A robot carriage straddles a covered rail. This part links its leg, outside the cover, to three rail blocks inside.

Datum: rail centre line (u = 0, outward positive), middle block (y = 0), block tops (z = 0).
- Blocks: 120 mm wide, at y = −480, 0 and 480; M12 threads 100 × 80 mm apart; oil ports at u = 0, 72 mm beyond each centre. This side guides the carriage sideways.
- Cover skirt: u = 110, lower edge at z = 51.
- Leg plates: standing on top; two crosswise at y = ±610, from u = 125 to 280, and one lengthwise between them, its outer face at u = 280.
- Drive unit: on top, M16 at u = 160 and 265, y = 655 and 698. Its shaft goes down at u = 192, y = 860 to a pinion 188 mm across, which runs on a rack beside the rail.
- Home gauge: M8 cartridge, u = 79, y = 690.
- Oil distributor: on top, near u = 202, y = −690.
- End stops: noses with a flat face 44 mm across at u = 0, z = 16, striking at y = −580 and 870 with up to 40 kN.
- Load: 20 kN on one block.
- 25 a year.

Everything has to pass under the skirt, so the link is a flat plate. S235, 38.1 mm thick, is plasma-cut and welded into the carriage. The middle block is the worst placed, halfway between two leg plates 1,202 mm apart. Taken as a plain beam 375 mm wide and only 31.5 mm thick, the plate bends with 20,000 × 1,202 / 4 / (375 × 31.5² / 6) = 97 MPa.

After stress relief the blocks' seat is milled to 31.5 mm. The step left at u = 60 is a shoulder that the blocks lie against, so this side guides. The top is then 19.5 mm below the skirt, enough for oil hoses.

The plate's inner part runs from y = −580 to 870, and its ends are the faces that the stops strike: 40 kN on the 1,260 mm² where nose and plate meet is 32 MPa.

Oil comes from above through 5 mm holes over the block ports, with M8 × 1 threads for elbows. M6 threads take the distributor and hose clips. Two M16 threads near the corners take lifting eyes; the one at y = 676 is covered once the drive unit is on, so the carriage is lifted before the drive unit is fitted.

The part in build123d (millimetres):

```python
"""Runner. Here x = -490 - u, y is the brief's, and z = 0 is the underside before milling: the block tops are at z = 6.6."""

import math
from dataclasses import dataclass
from build123d import *

X, Y, Z = Vector(1, 0, 0), Vector(0, 1, 0), Vector(0, 0, 1)
CUT = Mode.SUBTRACT
PITCH = {3: 0.5, 4: 0.7, 5: 0.8, 6: 1, 8: 1.25, 10: 1.5, 12: 1.75, 16: 2, 20: 2.5, 24: 3}
TAP_DRILL = {3: 2.5, 4: 3.3, 5: 4.2, 6: 5, 8: 6.8, 10: 8.5, 12: 10.2, 16: 14, 20: 17.5, 24: 21}
DRILL_POINT = 0.3
LEAD_SLOPE = math.tan(math.radians(30))


def facing(way, x=0, y=0, z=0, across=None):
    """The plane through a point that looks along way."""
    return Plane((x, y, z), x_dir=across or (Y if abs(way.X) > 0.9 else X), z_dir=way)


def corners(w, h, x=0, y=0):
    return [(x + i * w / 2, y + j * h / 2) for i in (-1, 1) for j in (-1, 1)]


@dataclass
class Holes:
    """Like holes in a face that looks out of the metal. kind: through, blind, flat, pocket, bore, ream, pin (reamed to the drill's point), tap, dowel (reamed through) or nut (tapped through). fine: the pitch of a fine thread."""
    face: Plane
    spots: list
    d: float
    depth: float
    kind: str = "through"
    fine: float = 0
    lead: float = 0

    @property
    def pitch(self):
        return self.fine or PITCH.get(self.d, 0)

    @property
    def core(self):
        return self.d - self.fine if self.fine else TAP_DRILL.get(self.d)

    def places(self, frame=Location(), lift=0):
        return [frame * self.face.location * Pos(u, v, lift) for u, v in self.spots]


@dataclass
class Plate:
    """A flat piece on z = 0. Windows (x, y, d) are cut with the outline; all holes are drilled, as they are too small for plasma in a plate this thick."""
    points: list
    t: float
    holes: list = ()
    windows: list = ()
    radius: float = 4


MIDDLE = [(0, 0)]
GAUGE_D = 8
GAUGE_THREAD = 45


def gauge_holes(face):
    return {"thread": Holes(face, MIDDLE, GAUGE_D, 20, "tap"), "way": Holes(face, MIDDLE, TAP_DRILL[GAUGE_D], GAUGE_THREAD + 3)}


RACK_BACK = 557
SLAB_T = 31.5
RAIL_X = 490
BLOCK_YS, BLOCK_BOLTS = (-480, 0, 480), corners(100, 80)
DRIVE_Y = 860
DRIVE_BOLTS = [(x, y) for x in (-755, -650) for y in (655, 698)]
STRIKERS = (-580, DRIVE_Y + 10)  # the runner's ends meet the absorbers a full stroke before the pinion leaves the rack
RUNNER_T, BLOCK_W, TRACK_GAUGE = 38.1, 120, (-RACK_BACK - 12, 690)
BLOCK_SHOULDERS = {1: RAIL_X + BLOCK_W / 2, -1: RAIL_X + BLOCK_W / 2 + 1}  # milled in the welded carriage: the blocks on the drive's side lie against theirs, the others float
OIL_X = 692
OIL_PITCH = 16
DISTRIBUTOR_Y = -690
BLOCK_PORT_Y = 72
DISTRIBUTOR_HOLES = Holes(facing(Z, z=36), [(-22, -6), (22, -6)], 6.6, 36)
OIL_CLIPS = [(-520,), (-480, -40), (-480, -20, 440)]  # along the hose of each block


def oil_holes(side):
    top, placed = facing(Z, z=RUNNER_T), lambda spots: [(-side * x, y) for x, y in spots]
    ports = placed([(RAIL_X, y + BLOCK_PORT_Y) for y in BLOCK_YS])
    return {"elbow": Holes(top, ports, 8, 10, "tap", 1), "way": Holes(top, ports, 5, RUNNER_T),
            "distributor": Holes(top, placed([(OIL_X + u, DISTRIBUTOR_Y + v) for u, v in DISTRIBUTOR_HOLES.spots]), 6, 12, "tap"),
            "clip": Holes(top, placed([(OIL_X + OIL_PITCH * (k - 1), y) for k, ys in enumerate(OIL_CLIPS) for y in ys]), 6, 12, "tap")}


def runner(side):
    """On the drive's side (1) or the far side (-1). The threads at its corners take the lifting eyes."""
    top, placed = facing(Z, z=RUNNER_T), lambda spots: [(side * x, y) for x, y in spots]
    drive = [Holes(top, DRIVE_BOLTS, 16, RUNNER_T, "nut"), *gauge_holes(facing(Z, *TRACK_GAUGE, RUNNER_T)).values()]
    return Plate(placed([(-790, -720), (-608, -720), (-608, STRIKERS[0]), (-415, STRIKERS[0]), (-415, STRIKERS[1]), (-560, STRIKERS[1]), (-560, 720), (-790, 720)]), RUNNER_T,
                 [Holes(top, placed([(u - RAIL_X, v + y) for y in BLOCK_YS for u, v in BLOCK_BOLTS]), 13.5, RUNNER_T), Holes(top, placed([(-755, -680), (-700, 676)]), 16, RUNNER_T, "nut"), *drive * (side > 0)], radius=8)


def disc(d, z0, z1, face=Plane.XY, spots=MIDDLE, mode=Mode.ADD):
    with Locations(*[face.location * Pos(u, v, (z0 + z1) / 2) for u, v in spots]):
        Cylinder(d / 2, abs(z1 - z0), mode=mode)


def block(x0, x1, y0, y1, z0, z1, mode=Mode.ADD):
    with Locations(((x0 + x1) / 2, (y0 + y1) / 2, (z0 + z1) / 2)):
        Box(abs(x1 - x0), abs(y1 - y0), abs(z1 - z0), mode=mode)


def outline(points, radius=0):
    area = sum(a[0] * b[1] - b[0] * a[1] for a, b in zip(points, [*points[1:], points[0]]))
    with BuildSketch() as shape:
        Polygon(*(points if area > 0 else points[::-1]), align=None)
        if radius:
            fillet(shape.vertices(), radius)
    return shape.sketch


def prism(sketch, z0, z1, face=Plane.XY, mode=Mode.ADD):
    extrude(face.offset(z0) * sketch, z1 - z0, dir=face.z_dir, mode=mode)


def hole_profile(h):
    r = h.d / 2
    if h.kind in ("through", "dowel", "nut", "flat", "pocket", "bore"):
        return [(0, 0), *dict.fromkeys([(r + h.lead * LEAD_SLOPE, 0), (r, -h.lead)]), (r, -h.depth), (0, -h.depth)]
    d, end = {"tap": (h.core, h.depth + 2 * h.pitch), "ream": (h.d - 0.4, h.depth + 1), "blind": (h.d, h.depth), "pin": (h.d, h.depth)}[h.kind]
    return [(0, 0), (r, 0), *dict.fromkeys([(r, -h.depth), (d / 2, -h.depth), (d / 2, -end)]), (0, -end - DRILL_POINT * d)]


def drill(*patterns):
    tools = []
    for holes in patterns:
        bit = Solid.revolve(Face(Wire.make_polygon([(r, 0, z) for r, z in hole_profile(holes)])), 360, Axis.Z)
        tools += [bit.moved(place) for place in holes.places()]
    add(tools, mode=CUT)


def make_plate(plate, *holes):
    with BuildPart() as piece:
        prism(outline(plate.points, plate.radius), 0, plate.t)
        for x, y, d in plate.windows:
            disc(d, 0, plate.t, spots=[(x, y)], mode=CUT)
        for pattern in (*plate.holes, *holes):
            drill(pattern)
    return piece.part


side = 1

with BuildPart() as piece:
    add(make_plate(runner(side), *oil_holes(side).values()))
    block(-side * BLOCK_SHOULDERS[side], 0, *STRIKERS, 0, RUNNER_T - SLAB_T, CUT)

result = piece.part
```
